A valve actuator's last shaft takes torque from a worm wheel and turns the valve's square drive below it. Heights are from the mounting face, upwards.

- Drive: 27 mm square, made 26.9 across its flats, reaching z=26; it may stand parallel to the mounting bolts or at 45°.
- Lower bush: bore 50, z=2.5 to 32.5, with a 65 mm flange on top that carries the shaft. Grease must not pass down this bore.
- Worm wheel: bore 35, z=38 to 69, keyway 10 wide reaching 20.8 from the axis; it must not lift.
- Upper bush: bore 25, z=74.3 to 85.8, with a 35 mm flange underneath.
- A small moulded pinion, 4.5 high, sits at z=88 and turns with the shaft; its hole is 4.87 with a flat 1.8 from the axis. Another part begins at z=93.5.
- 100 Nm either way at 5 rpm; 2,000 a year.

Two 27 mm squares set 45° apart make an eight-point socket, which accepts the drive in both positions. Its points are 38.2 mm across. I broach it 24 mm deep into a relief of 39 × 6 mm, so the broach runs out freely.

The 49.92 mm journal leaves 3.9 mm of wall at its thinnest, where an O-ring groove of 46 mm root crosses the socket's points. A 2.5 mm ring there is squeezed 20% against the bush. These thin walls call for 42CrMo4, turned from bar.

A 58 mm collar rests on the lower bush and carries the wheel. The wheel's key is 10 × 8 × 28: 100 Nm at 17.5 mm radius is 5.7 kN, about 106 MPa on its straight sides. A circlip groove above the wheel stops it from lifting.

The top steps down to 24.92 mm for the bush, then to a 4.97 mm pivot with a milled flat that grips and drives the pinion.

CAD program (CadQuery, mm):

```python
"""Output shaft."""

import cadquery as cq


def land(d, z0, z1, start=0, end=0):
    """A length of one diameter in a turned outline, with chamfers."""
    return [(d - 2 * start, z0)] * bool(start) + [(d, z0 + start), (d, z1 - end)] + [(d - 2 * end, z1)] * bool(end)


SQUARE = 27
SHAFT_H = 60
HUB_TOP = 30
LOWER_BUSH_BORE, LOWER_BUSH_FLANGE_T = 50, 2.5  # ISO 3547
UPPER_BUSH_BORE = 25
WHEEL_Z = 38
WHEEL_TOP = SHAFT_H + 9
WHEEL_BORE = 35
OUTPUT_Z, OUTPUT_COLLAR, OUTPUT_SHOULDER, OUTPUT_TOP = 3, HUB_TOP + LOWER_BUSH_FLANGE_T, 74, 88
SOCKET_DEPTH = 24
RELIEF_D = 39
RELIEF_W = 6
KEY_WIDTH, KEY_HEIGHT, KEY_LENGTH = 10, 8, 28  # DIN 6885
KEY_Z, KEY_FLOOR = (WHEEL_Z + WHEEL_TOP) / 2, 12.5  # floor from the axis
OUTPUT_GROOVES = [(46, 9, 3.3), (33, WHEEL_TOP + 0.85, 1.6)]  # O-ring; DIN 471
PIVOT_HOLE, PIVOT_L, PIVOT_FLAT = 5, 4.5, 1.8
PIVOT_D = PIVOT_HOLE - 0.03
OUTPUT = (land(LOWER_BUSH_BORE - 0.08, OUTPUT_Z, OUTPUT_COLLAR, 1) + land(58, OUTPUT_COLLAR, WHEEL_Z) + land(WHEEL_BORE - 0.04, WHEEL_Z, OUTPUT_SHOULDER, 0, 0.5)
          + land(UPPER_BUSH_BORE - 0.08, OUTPUT_SHOULDER, OUTPUT_TOP, 0, 1) + land(PIVOT_D, OUTPUT_TOP, OUTPUT_TOP + PIVOT_L, 0, 0.4))


def level(z):
    return cq.Workplane("XY", origin=(0, 0, z))


def turned(outside):
    """A round solid from its outside, as (diameter, z) from the bottom up."""
    points = [(0, outside[0][1]), *[(d / 2, z) for d, z in outside], (0, outside[-1][1])]
    return cq.Workplane("XZ").polyline(points).close().revolve(360, (0, 0, 0), (0, 1, 0))


def groove(root, z, width):
    return level(z - width / 2).circle(root / 2 + 4).circle(root / 2).extrude(width)


part = turned(OUTPUT)
for size in OUTPUT_GROOVES:
    part = part.cut(groove(*size))

keyway = (
    cq.Workplane("YZ", origin=(KEY_FLOOR, 0, KEY_Z))
    .slot2D(KEY_LENGTH, KEY_WIDTH, 90)
    .extrude(KEY_HEIGHT)
)
part = part.cut(keyway)

pivot_flat = cq.Workplane("XY", origin=(PIVOT_FLAT, 0, OUTPUT_TOP)).box(6, 14, PIVOT_L, centered=(False, True, False))
part = part.cut(pivot_flat)

relief = level(OUTPUT_Z + SOCKET_DEPTH).circle(RELIEF_D / 2).extrude(RELIEF_W)
part = part.cut(relief)

# eight-point socket for an ISO 5211 square of 27
square = level(OUTPUT_Z).rect(SQUARE, SQUARE).extrude(SOCKET_DEPTH)
socket = square.union(square.rotate((0, 0, 0), (0, 0, 1), 45))
part = part.cut(socket)

result = part
```
